A small wheel gearbox in a floor robot needs its open side closed, and the ends of three shafts held there. Take the axle as origin, x forward, y up, z outward. The case's 1.5 mm rim ends at z 11.8, with screw bosses for 2.2 mm screws at (−7.6, 20.9), (−20.9, −7.6) and (35.5, −8.5). The rim's outer edge follows a 25 mm radius round the axle, joined to a taut belt round radii of 2.9 mm at (35.5, −8.5), 13.5 mm at (40.7, 8.6), 3.9 mm at (50.4, 21.5), 5.5 mm at (41.9, 22.3) and 17.6 mm at (21.8, 7.9). The axle ends in a 6 mm nylon stub from z 7.4 to 12.3, turning at 87 rpm with up to 25 N across it. Two fixed 2 mm pins for idler gears end at z 12.3, at (21.8, 7.9) and (40.7, 8.6). A gear of 15.4 mm radius turns on the first pin between z 7.8 and 11.1. Nothing, screw heads included, may pass z 15.5. Dust and hair are all round. 50,000 a year.

The shaft ends set the accuracy and the stiffness, so the cover is glass-filled nylon, moulded, 1.7 mm thick, with the case's own outline.

The axle's stub runs directly in the plastic. A collar 9.2 mm across reaches in to z 8.8 and makes a bush of 6.2 mm bore with 3.5 mm of bearing length. At 25 N that is 25 / (6 × 3.5) = 1.2 MPa, and at 87 rpm the surface moves at under 0.03 m/s, so a separate bush isn't needed. But the stub is nylon too, and nylon wears fast on nylon when dry, so the bush must be greased at assembly. The collar's 4.6 mm radius clears the idler gear, whose teeth come to 7.8 mm from the axle.

Two blind sockets of 2.05 mm hold the pins' ends, so the pins are supported on both sides of their gears. The three shaft holes are blind and leave 1 mm of wall, which keeps hair out. With screw heads 1.8 mm high the stack ends at z 15.3.

The upper front end is not held down. It runs 37 mm past the line between the two nearest screws, and glass-filled nylon can warp by a few tenths of a millimetre over that length, which would let hair in under a plain edge. So a lip 1 mm thick stands 0.2 mm inside the rim, from beside the screw at (−7.6, 20.9) along the top and round the front end to x 39 on the lower edge. The 0.2 mm leaves it to the pins to place the cover. The lip reaches in to z 10.3, but along the top behind x 27 only to z 11.5, because the idler gear's face at z 11.1 can float out to its socket's boss at z 11.3, and its teeth can tip almost 0.2 mm further. There the edge is at most 24 mm past the line, and 0.3 mm of lip covers the gap until the front end has lifted by 0.3 × 37 / 24 = 0.46 mm.

The model, in CadQuery:

```python
"""Right gear cover."""

import math
import cadquery as cq

DRAFT = 0.6
PLAY = 0.2
CLEAR = {2.2: 2.4, 2.9: 3.2}
CASE_R = 25
WHEEL_STAGES = [(0.8, 46, 12), (0.6, 50, 13), (0.5, 44, 11)]  # module, wheel, pinion, from the output back
SECOND_GEAR_ANGLE, WHEEL_MOTOR_ANGLE, WHEEL_MOTOR_REACH = 20, 28, 47.5
CASE_WALL = 1.5
CASE_DEPTH = 11.8
COVER_T = 1.7
GEAR_GAP = 0.7
HIGH_GEARS = (7.8, 11.1)
PIN_D = 2
FAR = 200


def polar(r, angle, at=(0, 0)):
    return at[0] + r * math.cos(math.radians(angle)), at[1] + r * math.sin(math.radians(angle))


def bearing_of(a, b):
    return math.degrees(math.atan2(b[1] - a[1], b[0] - a[0]))


def rect(x0, x1, y0, y1):
    return (
        cq.Workplane("XY", origin=((x0 + x1) / 2, (y0 + y1) / 2, 0))
        .rect(x1 - x0, y1 - y0)
        .extrude(FAR, both=True)
    )


def discs(d, centres, start, end, lean=0):
    return (
        cq.Workplane("XY", origin=(0, 0, start))
        .pushPoints(centres)
        .circle(d / 2)
        .extrude(end - start, taper=lean)
    )


def belt(circles, start, end, lean=0):
    """The outline of a belt laid anticlockwise round circles (centre, radius), extruded from one level to another."""
    pairs = list(zip(circles, circles[1:] + circles[:1]))
    ways = [bearing_of(a, b) - 90 + math.degrees(math.asin((ra - rb) / math.dist(a, b))) for (a, ra), (b, rb) in pairs]
    first, first_r = circles[0]
    outline = cq.Workplane("XY", origin=(0, 0, start)).moveTo(*polar(first_r, ways[-1], first))
    for k, ((a, ra), (b, rb)) in enumerate(pairs):
        middle = ways[k - 1] + (ways[k] - ways[k - 1]) % 360 / 2
        outline = outline.threePointArc(polar(ra, middle, a), polar(ra, ways[k], a)).lineTo(*polar(rb, ways[k], b))
    return outline.close().extrude(end - start, taper=lean)


SHIFT = 0.35


def centres(stage):
    return stage[0] * (stage[1] + stage[2]) / 2


def room_r(stage):
    """The radius of a case's room round a stage's wheel."""
    return stage[0] * (stage[1] / 2 + 1 - SHIFT) + GEAR_GAP


def motor_holes(at, toward, pitch):
    return [polar(s * pitch / 2, bearing_of(at, toward) + 90, at) for s in (1, -1)]


def apex(a, ra, b, rb):
    """The point at ra from a and rb from b, on the right of the line between them."""
    d = math.dist(a, b)
    return polar(ra, bearing_of(a, b) - math.degrees(math.acos((ra * ra + d * d - rb * rb) / (2 * ra * d))), a)


SECOND_AXIS, WHEEL_MOTOR = polar(centres(WHEEL_STAGES[0]), SECOND_GEAR_ANGLE), polar(WHEEL_MOTOR_REACH, WHEEL_MOTOR_ANGLE)
FIRST_AXIS = apex(SECOND_AXIS, centres(WHEEL_STAGES[1]), WHEEL_MOTOR, centres(WHEEL_STAGES[2]))
WHEEL_AXES = [(0, 0), SECOND_AXIS, FIRST_AXIS, WHEEL_MOTOR]
SMALL_MOTOR_HOLES = 17
WHEEL_MOTOR_SCREWS = motor_holes(WHEEL_MOTOR, FIRST_AXIS, SMALL_MOTOR_HOLES)
COVER_SCREWS = [polar(22.2, 110), polar(22.2, 200), (35.5, -8.5)]
STUB_D = 6
LIP_T, LIP_DEPTH = 1, (0.3, 1.5)  # the lip that keeps hair out is shallow over the second gear, and deep round the front end
LIP_X = (-4, 27, 39)  # where it starts on the top edge, where it deepens, and where it ends on the lower edge


def wheel_case_circles(more):
    r = 2.4 + more
    return [(COVER_SCREWS[2], 1.4 + more), (FIRST_AXIS, room_r(WHEEL_STAGES[2]) + more), (WHEEL_MOTOR_SCREWS[0], r), (WHEEL_MOTOR, 4 + more), (SECOND_AXIS, room_r(WHEEL_STAGES[1]) + more)]


def wheel_case_plan(more, start, end, lean=0):
    disc = discs(2 * (CASE_R - CASE_WALL + more), [(0, 0)], start, end, lean)
    return disc.union(belt(wheel_case_circles(more), start, end, lean))


def cover_bushes(cover, depth, pins, stub_d):
    """Inside a gear cover: sockets for the idlers' pins and a bush for the output's stub."""
    return (
        cover.union(discs(4.4, pins, depth, depth - 0.5, DRAFT))
        .union(discs(stub_d + 3.4, [(0, 0)], depth, depth - 0.5, DRAFT))
        .cut(discs(PIN_D + 0.05, pins, depth - 0.5, depth + 0.7))
        .cut(discs(stub_d + PLAY, [(0, 0)], depth - 0.5, depth + 0.7))
    )


def cover_lip(depth):
    levels = CASE_DEPTH, CASE_DEPTH - depth
    return wheel_case_plan(-PLAY, *levels).cut(wheel_case_plan(-PLAY - LIP_T, *levels))  # too short to need draft


def make_right_gear_cover():
    cover = wheel_case_plan(CASE_WALL, CASE_DEPTH, CASE_DEPTH + COVER_T, 10)
    cover = cover_bushes(cover, CASE_DEPTH, WHEEL_AXES[1:3], STUB_D)
    stub = (
        cq.Workplane("XY", origin=(0, 0, CASE_DEPTH - 0.5))
        .circle((STUB_D + 3.2) / 2)
        .circle((STUB_D + PLAY) / 2)
        .extrude(HIGH_GEARS[0] + 1 - (CASE_DEPTH - 0.5))
    )
    start, step, end = LIP_X
    shallow = cover_lip(LIP_DEPTH[0]).intersect(rect(start, step, 0, FAR))
    deep = cover_lip(LIP_DEPTH[1]).intersect(rect(step, FAR, 0, FAR).union(rect(end, FAR, -FAR, FAR)))
    return (
        cover.union(stub)
        .union(shallow)
        .union(deep)
        .cut(discs(CLEAR[2.2], COVER_SCREWS, CASE_DEPTH, CASE_DEPTH + COVER_T))
    )


result = make_right_gear_cover()
```
